The service hatch of an outdoor washing robot has a lid that must keep out water jets (IP65). This part seals it.

- Below is a flat frame, 237.2 × 431.2 mm outside with 4 mm corner radii. Its opening is 213.2 × 407.2 mm with 8 mm radii. Both are centred on the lid, which is the datum.
- The lid's underside is flat out to 117 mm and 214 mm from the centre; beyond that it curves down into its lips.
- The lips stand on a hard stop, which leaves 4.4 mm between frame and lid.
- One person presses the lid down by hand while the screws go in: 150 N at most. Lid and fittings weigh 20 N.
- The lid is opened often, and the seal must come away with it.
- Sun, rain, up to 70 °C.
- Yearly need: 300.

A hand closes this lid, so the seal's stiffness decides the design. Soft closed-cell EPDM sponge stands sun and water. At 6 mm thickness it is squeezed to 4.4 mm, by 27%.

The ring is 7 mm wide, which gives 8,900 mm² of foam. At about 14 kPa it pushes back with 125 N, of which the lid's own weight carries 20 N. A ring as wide as the 12 mm frame would push back with over 200 N.

It lies in the middle of the frame, with 2.5 mm free on either side. Its outside, 232.2 × 426.2 mm, therefore stays on the flat of the lid and off the bend. Corner radii of 13.5 mm outside and 6.5 mm inside keep the full 7 mm round each corner.

It is cut in one piece on a steel-rule die, so there is no joint to leak. An adhesive back holds it to the lid.

The model, in build123d:

```python
"""Lid gasket."""

from build123d import *

LID_W = 242
LID_L = 436
LID_T = 2
RIM_PLAY = 0.4
RIM_W, RIM_L = (v - 2 * (LID_T + RIM_PLAY) for v in (LID_W, LID_L))
FOAM_T = 6
FOAM_W = 7
FOAM_SETBACK = 2.5
FOAM_OUTSIDE, FOAM_INSIDE = ((RIM_W - 2 * inset, RIM_L - 2 * inset, 16 - inset) for inset in (FOAM_SETBACK, FOAM_SETBACK + FOAM_W))
CUT = Mode.SUBTRACT

with BuildPart() as gasket:
    with BuildSketch():
        RectangleRounded(*FOAM_OUTSIDE)
        RectangleRounded(*FOAM_INSIDE, mode=CUT)
    extrude(amount=FOAM_T)

result = gasket.part
```
